Foot of a floor-standing robot arm. It carries the first, vertical joint and houses that joint's motor. Datum: joint axis at the foot's underside, x forward, mm.

- Floor plate: M12 threads at x −128 and 82, y ±128; 8 mm dowels at x −23, y ±128, 8 proud.
- Reducer: flange 147 across, seated at height 236; twelve M5 on a 132 circle; body 115 below.
- Turret: 232 across, from height 255 up; lip seal 190 × 210 × 8 between.
- Stop segment beside the reducer: radius 95, four M5 at ±20° and ±52° from the rear.
- Motor plate: top at height 172, M6 at x 68 and 102, y ±56; an M5 screw pulls it forward.
- Closing plates: rear 192 × 194, sides 148 × 180, bottom 271 × 206.
- Mastering pin: 5 across, in a groove over the turret's seam at the rear, 8 deep in the base.
- Earth wires: M5 screws, two inside at x −63, y 105, heights 110 and 128, and one on the foot at x −95, y 128.
- Load: 765 N m tipping at the foot, 395 N m about the axis.
- Coolant splash; 400 a year.

The base has to hold the reducer on a stiff deck and still be open behind, below and at both sides. At 400 a year that suits a sand casting in A356. It is moulded on its side, parts on the middle plane with 1.2° of draft, and one core forms the whole inside.

The front wall is 7 mm and the deck 10 mm, enough for full M5 threads. Two ribs, 14 mm wide, hang from the deck and carry the motor plate, so belt pull goes straight into the deck. Machined faces get 3 mm of stock. The rim for the rear plate runs 98 mm each way from the parting, and without draft it would tear the sand. At 1.2° that takes 98 × tan 1.2° = 2 mm, so its stock grows from 3 mm at the ends to 5 mm at the middle. Its upper and lower edges taper by the same 2 mm, from 3 mm outside the plate at the middle to 1 mm at the ends. The cut that faces the rim, BASE_BACK, clears 6 mm; 4 mm would leave 1 mm standing at the middle.

The shoulder's peak of 433 N m acts 461 mm above the foot. With the arm upright, its mass swings about 0.6 m out, so 433 / 0.6 = 720 N pushes sideways as well, and 433 + 720 × 0.461 = 765 N m tips the foot. That puts 765 / 0.21 = 3.6 kN on a pair of M12 screws, and the foot is 13 mm thick under their heads. One dowel gets a round hole. The other gets a slot, 2 mm longer than wide, that points at the first, so scatter in their 256 mm distance cannot jam them. Both have a 0.5 mm chamfer at the mouth, to lead them over their dowels; a sharp edge would catch.

The model, in CadQuery:

```python
"""Base."""

import math
import cadquery as cq

DRAFT_ANGLE = 1.2
DRAFT = math.tan(math.radians(DRAFT_ANGLE))  # the casting parts at y = 0
STOCK = 3  # on machined faces of castings
MILLED = 0.06  # on a seat too large for the boring head
LEAD = 0.5  # lead-in chamfers
DOWEL = (8, 28)  # ISO 8734, m6: diameter and length; two stand in the floor plate
ZERO_PIN = 5
ZERO_DEPTH = 8

SIZE_32 = dict(pcd=132, count=12, screw=5, body=115)
BASE_H, BASE_HALF, BASE_REAR, BASE_WALL = 254, 113, -130, 7
FOOT_R, BELLY_R, NECK_R = 166, 151, 116  # the front's radius at the foot, half way up and at the seam
FOOT_FLANGE = (-152, 112, 143, 14)  # from x, to x, half width, thickness
FOOT_BOLTS = ((-128, 82), (-128, 128))  # x and y of the four M12
FOOT_DOWELS = ((-23, -128), (-23, 128))
DOWEL_TRAVEL = 2  # the first dowel stands in a reamed hole, the second in a slot that points at it
DECK_Z, DECK_T = 236, 10  # seat of the J1 reducer
J1_SEAL = (190, 210, 8)
STOP_R = 95
STOP_W = 14
STOP_SCREWS = (-52, -20, 20, 52)
J1_PAD_Z, J1_PLATE_T = 172, 8
TENSION_X = 154  # face of the belt tension screw's boss
SIDE_PLATE = (-90, 58, 22, 202, 6)  # x, x, z, z, corner
REAR_PLATE = (-96, 96, 24, 218, 8)  # y, y, z, z, corner
BOTTOM_PLATE = (-121, 150, -103, 103, 62)

PITCH = {4: 0.7, 5: 0.8, 6: 1}
TAP_DRILL = {4: 3.3, 5: 4.2, 6: 5}
CLEAR = {5: 5.5, 12: 13.5}


def radial(radius, degrees):
    return radius * math.cos(math.radians(degrees)), radius * math.sin(math.radians(degrees))


def bolt_circle(pcd, count, start=0):
    return tuple(radial(pcd / 2, start + 360 * k / count) for k in range(count))


def grid(xs, ys):
    return tuple((x, y) for x in xs for y in ys)


def shrunk(box, by, r=None):
    return box[0] + by, box[1] - by, box[2] + by, box[3] - by, r or box[4] - by


def corners(box, inset):
    return grid((box[0] + inset, box[1] - inset), (box[2] + inset, box[3] - inset))


def slab(axis, low, high, box):
    """A rectangle with round corners (u0, u1, v0, v1, corner radius) made solid between two heights along an axis."""
    u, v, r = box[0:2], box[2:4], box[4]
    height = (low, high)
    spans = {"X": (height, u, v), "Y": (u, height, v), "Z": (u, v, height)}[axis]
    return (
        cq.Workplane("XY", origin=tuple(a for a, b in spans))
        .box(*(b - a for a, b in spans), centered=False)
        .edges("|" + axis)
        .fillet(r)
    )


def drafted(box, half, edge):
    """A side outline (x0, x1, z0, z1, corner radius) made solid to both sides of the parting, with draft and an edge radius."""
    x0, x1, z0, z1, r = box
    return (
        cq.Workplane("XZ")
        .center((x0 + x1) / 2, (z0 + z1) / 2)
        .rect(x1 - x0 - 2 * r, z1 - z0 - 2 * r)
        .offset2D(r + DRAFT * half)
        .extrude(half, taper=DRAFT_ANGLE)
        .faces("<Y")
        .edges()
        .fillet(edge)
        .mirror("XZ", union=True)
    )


def turned(points):
    """A solid of revolution about z, from points (radius, z)."""
    return cq.Workplane("XZ").polyline(points).close().revolve(360, (0, 0), (0, 1))


def tapped(m, depth, through=0):
    """A thread of that depth: blind, or drilled through a wall of the thickness given."""
    core = TAP_DRILL[m] / 2
    thread = depth + 2 * PITCH[m] * (depth == through)
    drill = through + 3.6 * PITCH[m] if through else depth + 3 * PITCH[m]
    return turned([(0, 0), (m / 2, 0), (m / 2, -thread), (core, -thread), (core, -drill), (0, -drill - 0.364 * core)])


def bored(d, depth, lead=0):
    """A flat-bottomed bore, with a lead-in chamfer if lead is given."""
    r = d / 2
    mouth = [(r + lead, 0), (r, -lead)] if lead else [(r, 0)]
    return turned([(0, 0), *mouth, (r, -depth), (0, -depth)])


def placed(tool, way, level, points=((0, 0),)):
    """Copies of a tool on a face that looks along way. Points are (y, z), (x, z) or (x, y)."""
    axis = "XYZ".index(way[1])
    normal = [0, 0, 0]
    normal[axis] = int(way[0] + "1")
    x_dir = (0, 1, 0) if axis == 0 else (1, 0, 0)
    planes = [cq.Plane((*p[:axis], level, *p[axis:]), x_dir, tuple(normal)) for p in points]
    return cq.Workplane("XY").newObject([tool.val().moved(cq.Location(plane)) for plane in planes])


def base_cone(inset):
    """The bellied cone that forms the front and the neck."""
    return (
        cq.Workplane("XZ")
        .moveTo(inset - FOOT_R, -20)
        .threePointArc((inset - BELLY_R, 125), (inset - NECK_R, BASE_H))
        .lineTo(inset - NECK_R, BASE_H + 20)
        .lineTo(0, BASE_H + 20)
        .lineTo(0, -20)
        .close()
        .revolve(360, (0, 0), (0, 1))
    )


def foot_flange():
    """The foot's flange: its ends are bowed, its top falls away from the parting."""
    x0, x1, half, thick = FOOT_FLANGE
    bow, r = 3000, 12
    centre = x1 - r - math.sqrt((bow - r) ** 2 - (half - r) ** 2)
    corner, crest = centre + math.sqrt(bow ** 2 - half ** 2), centre + bow
    plate = (
        cq.Workplane("XY", origin=(0, 0, -15))
        .moveTo(corner, -half)
        .threePointArc((crest, 0), (corner, half))
        .lineTo(x0 + x1 - corner, half)
        .threePointArc((x0 + x1 - crest, 0), (x0 + x1 - corner, -half))
        .close()
        .extrude(45)
        .edges("|Z")
        .fillet(r)
    )
    side = half + 1
    roof = (
        cq.Workplane("YZ", origin=(-200, 0, 0))
        .polyline([(-side, -30), (side, -30), (side, thick), (0, thick + DRAFT * side), (-side, thick)])
        .close()
        .extrude(400)
    )
    return plate.intersect(roof)


def rear_rim():
    """The rim of the rear plate."""
    y0, y1, z0, z1, corner = shrunk(REAR_PLATE, -2)
    side = y1 + 1
    low, high, rise = z0 + 1, z1 - 1, DRAFT * side
    section = (
        cq.Workplane("YZ", origin=(BASE_REAR - 20, 0, 0))
        .polyline([(-side, low), (0, low - rise), (side, low), (side, high), (0, high + rise), (-side, high)])
        .close()
        .extrude(40)
    )
    return slab("X", BASE_REAR - STOCK, BASE_REAR + 8, (y0, y1, z0 - 2, z1 + 2, corner + 2)).intersect(section)


SIDE_WINDOW, REAR_WINDOW, BOTTOM_WINDOW = shrunk(SIDE_PLATE, 18, 14), shrunk(REAR_PLATE, 17, 12), shrunk(BOTTOM_PLATE, 13)
BASE_RECESS_Z = 7
BASE_DOWEL_D, BASE_DOWEL_DEPTH = DOWEL[0] + 0.05, 10
BASE_BOND = ((-95, FOOT_BOLTS[1][1]),)  # the outside earth screw
BASE_EARTH_Y, BASE_EARTH_T = BASE_HALF - 8, 9
BASE_EARTH_POINTS = grid((-63,), (110, 128))  # behind the side plate at +y


def base_skin():
    front = base_cone(0).intersect(
        cq.Workplane("XY", origin=(BASE_REAR + 8, -BASE_HALF, -30)).box(322, 2 * BASE_HALF, 330, centered=False)
    )
    return (
        front
        .union(drafted((BASE_REAR + 1, 0, -30, 244, 22), BASE_HALF, 7))
        .union(rear_rim())
        .union(drafted((125, TENSION_X + STOCK, J1_PAD_Z - 12, J1_PAD_Z + 23, 5), 8, 3))
        .union(foot_flange())
        .intersect(cq.Workplane("XY", origin=(-200, -200, 0)).box(400, 400, BASE_H, centered=False))
    )


def base_room():
    inner = BASE_HALF - BASE_WALL - 1
    chamber = (
        slab("Y", -inner, inner, (BASE_REAR + 10, 200, 15, DECK_Z - DECK_T, 6))
        .faces("<Y or >Y")
        .edges()
        .fillet(4)
    )
    rear = cq.Workplane("XY", origin=(-150, -120, 0)).box(120, 240, 250, centered=False)
    room = chamber.intersect(base_cone(BASE_WALL).union(rear))
    for y in (-56, 56):  # ribs that carry the motor plate
        room = room.cut(slab("Z", J1_PAD_Z - STOCK, DECK_Z, (58, 150, y - 7, y + 7, 5)))
    room = room.union(slab("Z", -8, 20, BOTTOM_WINDOW))
    room = room.union(slab("Y", -BASE_HALF - 1, BASE_HALF + 1, SIDE_WINDOW))
    (x, low), (_, high) = BASE_EARTH_POINTS
    room = room.cut(slab("Y", inner - BASE_EARTH_T, inner + 1, (x - 24, x + 9, low - 9, high + 9, 7)))  # earth lug
    return room.union(slab("X", BASE_REAR - 7, BASE_REAR + 20, REAR_WINDOW))


base = base_skin().cut(base_room())

# underside
base = base.cut(slab("Z", -1, BASE_RECESS_Z, shrunk(BOTTOM_PLATE, -1)))
for y in (-54, 54):
    base = base.cut(slab("Z", J1_PAD_Z - 4, J1_PAD_Z, (46, 121, y - 12, y + 12, 10)))
bottom_points = grid((-55, 15, 85), (-96.5, 96.5)) + grid((-114.5, 143.5), (-38, 38))
base = (
    base
    .cut(placed(tapped(6, 14), "-Z", J1_PAD_Z, grid((68, 102), (-56, 56))))
    .cut(placed(tapped(4, 8, 8), "-Z", BASE_RECESS_Z, bottom_points))
    .cut(placed(bored(CLEAR[12], FOOT_FLANGE[3] + 1), "-Z", 0, grid(*FOOT_BOLTS)))
    .cut(placed(bored(BASE_DOWEL_D, BASE_DOWEL_DEPTH, LEAD), "-Z", 0, FOOT_DOWELS[:1]))
    .cut(placed(tapped(5, FOOT_FLANGE[3] + 1, FOOT_FLANGE[3] + 1), "-Z", 0, BASE_BOND))
)
slot_x, slot_y = FOOT_DOWELS[1]
base = base.cut(
    cq.Workplane("XY", origin=(slot_x, slot_y, 0))
    .slot2D(BASE_DOWEL_D + DOWEL_TRAVEL, BASE_DOWEL_D, 90)
    .extrude(BASE_DOWEL_DEPTH)
)
base = base.edges(
    cq.selectors.BoxSelector((slot_x - 7, slot_y - 8, -1), (slot_x + 7, slot_y + 8, 1), boundingbox=True)
).chamfer(LEAD)

# top
stop_points = tuple(radial(STOP_R, 180 + angle) for angle in STOP_SCREWS)
base = (
    base
    .cut(placed(bored(J1_SEAL[1], J1_SEAL[2], LEAD), "+Z", BASE_H))
    .cut(placed(bored(2 * STOP_R + STOP_W + 1, BASE_H - J1_SEAL[2] - DECK_Z), "+Z", BASE_H - J1_SEAL[2]))
    .cut(placed(bored(SIZE_32["body"] + MILLED, DECK_T + 1, LEAD), "+Z", DECK_Z))
    .cut(placed(tapped(SIZE_32["screw"], DECK_T, DECK_T), "+Z", DECK_Z, bolt_circle(SIZE_32["pcd"], SIZE_32["count"], 15)))
    .cut(placed(tapped(5, DECK_T, DECK_T), "+Z", DECK_Z, stop_points))
    .cut(placed(bored(25, 7), "+Z", FOOT_FLANGE[3] + 6, grid(*FOOT_BOLTS) + BASE_BOND))
)
# a groove for the mastering pin
base = base.cut(
    cq.Workplane("XY", origin=(ZERO_PIN / 2 - NECK_R - 6, 0, BASE_H))
    .slot2D(12 + ZERO_PIN, ZERO_PIN)
    .extrude(-ZERO_DEPTH)
)

# rear, sides and front
rear_points = grid((-88, 88), (32, 121, 210)) + grid((0,), (32, 210))
base = (
    base
    .cut(slab("X", BASE_REAR - 6, BASE_REAR, shrunk(REAR_PLATE, -4)))  # the rim's draft adds 2 to its stock at the parting
    .cut(placed(tapped(5, 10, 10), "-X", BASE_REAR, rear_points))
    .cut(placed(tapped(5, 8, 8), "-Y", -BASE_HALF, corners(SIDE_PLATE, 9)))
    .cut(placed(tapped(5, 8, 8), "+Y", BASE_HALF, corners(SIDE_PLATE, 9)))
    .cut(slab("Z", J1_PAD_Z - 14, J1_PAD_Z + 25, (TENSION_X, TENSION_X + 24, -22, 22, 11)))
    .cut(placed(bored(CLEAR[5], 22), "+X", TENSION_X, ((0, J1_PAD_Z - J1_PLATE_T / 2),)))
    .cut(placed(bored(11, 4), "+Y", BASE_EARTH_Y + 4, BASE_EARTH_POINTS))
    .cut(placed(tapped(5, BASE_EARTH_T, BASE_EARTH_T), "+Y", BASE_EARTH_Y, BASE_EARTH_POINTS))
)

result = base
```
